- Carries a rubber tyre on a gearmotor's shaft, in a small indoor robot.
- Datum: gearbox face, measured outward along the shaft.
- Shaft: 3 mm, 2.5 mm across its flat from 1.2 mm on, ending at 9.27. A boss, 3.9 mm across, reaches 0.6.
- Tyre: middle plane at 7.95, 6.5 mm wide, free bore 21.8 mm, with an inner bead 2.4 wide and 0.5 high.
- A cover wall ends at 3.7. The shaft passes it in a slot 9.1 mm wide.
- Load: 5 N at the tread and 120 N mm of torque, the motor's peak when the wheel is held, both briefly.
- It must stay on without a screw.
- 200 a year.

The shaft seat is the critical feature. Printed in nylon powder with the axis upright, barrel and bore come out round. The D-shaped seat is in a turned brass bush, cross-knurled, 5.5 mm across and 4.5 mm long. The bush is a piece of its own, pressed in from the gearbox side up to a shoulder, in a hole reamed to 5.3 mm. Behind it, a 3.6 mm chamber takes the shaft's end and surplus retaining compound.

The seat is 4.5 mm long, 4.1 mm after its lead-in. With pressure rising toward the flat's edge, 120 N mm gives 3 x 120 / (1.12² x 4.1) = 70 MPa there. PA12 bears about 48 MPa, so a seat in the nylon itself could round out when a wheel is held. Brass bears about 200 MPa, and the knurl passes the torque to the nylon at only 2 x 120 / (π x 5.5² x 4.1) = 0.6 MPa. The seat is broached before the bush is pressed in, 0.02 mm wider than the shaft, to slide on it, and is fixed there with retaining compound. The compound goes into the bush, not onto the shaft, so that none is pushed toward the gearbox. Both joints, shaft to brass and brass to nylon, still need a test at 120 N mm. The model below is the nylon rim alone, with the hole for the bush.

The hub is 7.5 mm across, 0.8 mm clear of the slot on each side, and reaches through it toward the gearbox. That puts the seat near the gearbox's output bush.

The barrel is 22.4 mm across, so it stretches the tyre by 0.6 mm. A groove 2.8 mm wide holds the bead. Ten spokes, 2.2 mm wide, join barrel and hub.

CAD program (build123d, mm):

```python
"""Rim. About z, its middle plane at z = 0, its face toward +z."""

from build123d import *

TYRE_W = 6.5
TYRE_GAP = 1  # to the cover
BEAD_W, BEAD_H, BEAD_PLAY = 2.4, 0.5, 0.4  # the tyre's bead lies in a groove of the rim
RIM_D, RIM_BORE, RIM_W, RIM_LIP = 22.4, 19.6, 6, 0.6
SPOKE_COUNT, SPOKE_W, SPOKE_DEPTH, SPOKE_ROUND, SPOKE_DISH = 10, 2.2, 4.5, 0.5, 0.4
HUB_D, HUB_L = 7.5, 8.4
DIMPLE_D, DIMPLE_DEPTH, HUB_HOLE = 3.6, 0.2, 1.5
BUSH_D, BUSH_L, BUSH_GRIP = 5.5, 4.5, 0.2  # the brass bush with the D seat, a piece of its own: size over its knurl, length, and how tight its hole is
HUB_END_ROOM = 0.03  # the bore's floor stops the shaft
HUB_CHAMBER_D = 3.6  # room for the shaft's end and surplus retaining compound, behind the bush
LEAD_IN = 0.4
BAY_Y = 31
TYRE_Y = BAY_Y + TYRE_GAP + TYRE_W / 2  # half the track
FACE_Y = 27.3
SHAFT_L = 9.27
BASE = (Align.CENTER, Align.CENTER, Align.MIN)
HANG = (Align.CENTER, Align.CENTER, Align.MAX)


face, outer, inner = RIM_W / 2, RIM_D / 2, RIM_BORE / 2
groove, floor = (BEAD_W + BEAD_PLAY) / 2, outer - BEAD_H
hub_face, hub_end, bore_end = face - SPOKE_DISH, face - HUB_L, FACE_Y + SHAFT_L + HUB_END_ROOM - TYRE_Y
with BuildPart() as rim:
    # Spokes, dished toward the hub
    with BuildSketch(Plane.YZ):
        with Locations((0, face - SPOKE_DEPTH / 2 - SPOKE_DISH / 2)):
            RectangleRounded(SPOKE_W, SPOKE_DEPTH, SPOKE_ROUND)
    spoke = extrude(amount=(inner + floor) / 2, mode=Mode.PRIVATE)
    with PolarLocations(0, SPOKE_COUNT):
        add(spoke)
    with BuildSketch(Plane.XZ):
        Polygon((0, hub_face), (HUB_D / 2 + 1, hub_face), (inner, face), (0, face), align=None)
    revolve(axis=Axis.Z, mode=Mode.SUBTRACT)
    # Barrel with the bead's groove
    with BuildSketch(Plane.XZ):
        Polygon((inner, -face), (outer - LEAD_IN, -face), (outer, LEAD_IN - face), (outer, -groove), (floor, -groove), (floor, groove),
                (outer, groove), (outer, face), (outer - RIM_LIP, face), (inner, face - 1), align=None)
    revolve(axis=Axis.Z)
    # Hub
    with Locations((0, 0, hub_end)):
        Cylinder(HUB_D / 2, hub_face - hub_end, align=BASE)
    # Hole for the bush with its lead-in, and the chamber behind it
    with Locations((0, 0, hub_end)):
        Cylinder((BUSH_D - BUSH_GRIP) / 2, BUSH_L, align=BASE, mode=Mode.SUBTRACT)
    chamfer(rim.faces().sort_by(Axis.Z)[0].inner_wires()[0].edges(), LEAD_IN)
    with Locations((0, 0, bore_end)):
        Cylinder(HUB_CHAMBER_D / 2, bore_end - hub_end - BUSH_L, align=HANG, mode=Mode.SUBTRACT)
    with Locations((0, 0, hub_face)):
        CounterBoreHole(HUB_HOLE / 2, DIMPLE_D / 2, DIMPLE_DEPTH)

result = rim.part
```
